Design the shaft of a 3,000 rpm stepper motor that delivers 1.2 N m and bears 54 N sideways at its tip, 6,000 a year. With the mounting face as zero and the rear positive, a customer's 8 mm coupling sits on the end from -20.6 mm and needs a flat 15 mm long and 7.5 mm across; ball bearings 8 x 22 x 7 mm, with inner rings 12.5 mm across, start at 3 and 42.7 mm; and an encoder hub with a 6 mm bore and an M3 set screw at 62.6 mm rests on a shim at 59.3 mm and needs the shaft to 67.5 mm. Between the bearings, from 12.3 to 41.3 mm, sit two steel rotor cores with an axially magnetised ring between them, all slid on from the rear; the cores' bore is 11.05 mm, with a key 2.96 mm wide whose tip is 4.5 mm from the axis.

A magnetic shaft would carry the ring magnet's flux straight from one core to the other, so this one is stainless 303, turned from bar and ground on the output end and both journals.

The largest diameter is a 12.5 mm collar. The front bearing stops against its front and the rotor against its back. Behind it the steps only get smaller: 11 mm for the cores, 8.005 mm for the rear bearing, 7.9 mm, then 5.99 mm for the hub. The output end is 7.99 mm, so the front bearing slides freely until it meets its journal.

The keyway is 3 mm wide and its floor lies 4.3 mm from the axis, above the rear journal's 4.0 mm radius, so it leaves that journal whole. It runs out in the collar, so the first sheet lies flat.

Undercuts clear the corners at the shoulders. The one at the front bearing's shoulder, 7.6 mm across, is the weakest: 37 N x 37.2 mm / 43 mm³ = 32 MPa in bending.

CAD program (build123d, mm):

```python
"""Shaft."""

from build123d import *

SHAFT_D = 7.99
SHAFT_OUT = 20.6
FLAT_LENGTH = 15
FLAT_DEPTH = 0.5
SHEET = 0.5
STATOR_SHEETS = 66
STACK_START = 10.3
STACK = STATOR_SHEETS * SHEET
STACK_END = STACK_START + STACK
STACK_MIDDLE = STACK_START + STACK / 2
CORE_SHEETS = 26
CORE = CORE_SHEETS * SHEET
MAGNET_T = 3
ROTOR_START = STACK_MIDDLE - MAGNET_T / 2 - CORE
BEARING_BORE = 8
BEARING_W = 7
BEARING_SHOULDER = 12.5
JOURNAL_D = 8.005  # k5
FRONT_BEARING = 3
FRONT_SHOULDER = FRONT_BEARING + BEARING_W
REAR_BEARING = STACK_END - 0.6
SEAT_D = 11
KEYWAY = (3, 1.2, 1)  # width, depth and corner radius
UNDERCUT_W = 1
UNDERCUT = 0.2
TAIL_D = 7.9
STUB_D = 5.99
STUB_FLAT = 5.5
STUB_ROUND = 1.3
LEAD_IN = 0.3
STUB_Z = 59.3
GAP_SHIM = (12, 6.1, 0.5)  # DIN 988, chosen to set the disc 0.75 from its sensor
HUB_Z = STUB_Z + GAP_SHIM[2]
HUB_BODY = 5.5
HUB_FLANGE = (16, 1.5)
DISC_T = 0.7
DISC_Z = HUB_Z + HUB_BODY + HUB_FLANGE[1]
SHAFT_END = DISC_Z + DISC_T


def outline(points, plane=Plane.XY):
    """A closed outline through (u, v) or (u, v, corner radius)."""
    with BuildSketch(plane) as sketch:
        with BuildLine():
            Polyline([p[:2] for p in points], close=True)
        make_face()
        for u, v, radius in (p for p in points if len(p) > 2):
            fillet(sketch.vertices().sort_by_distance((u, v, 0))[0], radius)
    return sketch.sketch


def rectangle(u0, u1, v0, v1, radius=0):
    corners = [(u0, v0), (u1, v0), (u1, v1), (u0, v1)]
    return outline([(*c, radius) if radius else c for c in corners])


def block(x0, x1, y0, y1, z0, z1):
    return Solid.make_box(x1 - x0, y1 - y0, z1 - z0, Plane(origin=(x0, y0, z0)))


def shaft_profile(stock=0):
    """Half section from the tip to the encoder's end, without the undercuts; stock lies on the ground diameters."""
    out, journal, collar, seat = SHAFT_D / 2 + stock, JOURNAL_D / 2 + stock, BEARING_SHOULDER / 2, SEAT_D / 2
    tail, stub, rear = TAIL_D / 2, STUB_D / 2, REAR_BEARING
    return [(out - 0.5 - stock, -SHAFT_OUT), (out, -SHAFT_OUT + 0.5 + stock), (out, FRONT_BEARING - 0.5), (journal, FRONT_BEARING), (journal, FRONT_SHOULDER),
            (collar - LEAD_IN, FRONT_SHOULDER), (collar, FRONT_SHOULDER + LEAD_IN), (collar, ROTOR_START), (seat, ROTOR_START), (seat, rear - LEAD_IN), (seat - LEAD_IN, rear),
            (journal, rear), (journal, rear + BEARING_W), (tail, rear + BEARING_W + 0.5), (tail, STUB_Z - LEAD_IN), (tail - LEAD_IN, STUB_Z),
            (stub, STUB_Z), (stub, SHAFT_END - LEAD_IN), (stub - LEAD_IN, SHAFT_END)]


UNDERCUTS = [(BEARING_BORE - 2 * UNDERCUT, FRONT_SHOULDER - UNDERCUT_W), (SEAT_D - 2 * UNDERCUT, ROTOR_START), (BEARING_BORE - 2 * UNDERCUT, REAR_BEARING)]

flat, stub_flat, (width, depth, corner) = SHAFT_D / 2 - FLAT_DEPTH, STUB_FLAT - STUB_D / 2, KEYWAY
with BuildPart() as shaft:
    with BuildSketch(Plane.XZ):
        add(outline([(0, -SHAFT_OUT), *shaft_profile(), (0, SHAFT_END)]))
        add([rectangle(d / 2, SEAT_D, z, z + UNDERCUT_W) for d, z in UNDERCUTS], mode=Mode.SUBTRACT)
    revolve(axis=Axis.Z)
    add(block(-5, 5, flat, 5, -SHAFT_OUT, FLAT_LENGTH - SHAFT_OUT), mode=Mode.SUBTRACT)
    add(block(-5, 5, stub_flat, 5, STUB_Z + STUB_ROUND, SHAFT_END), mode=Mode.SUBTRACT)
    # The keyway runs out in the collar, so that the first sheet lies flat against it
    with BuildSketch(Plane.XZ.offset(depth - SEAT_D / 2)):
        add(rectangle(-width / 2, width / 2, ROTOR_START - corner, REAR_BEARING + 2 * corner, corner))
    extrude(amount=-SEAT_D, mode=Mode.SUBTRACT)

result = shaft.part
```
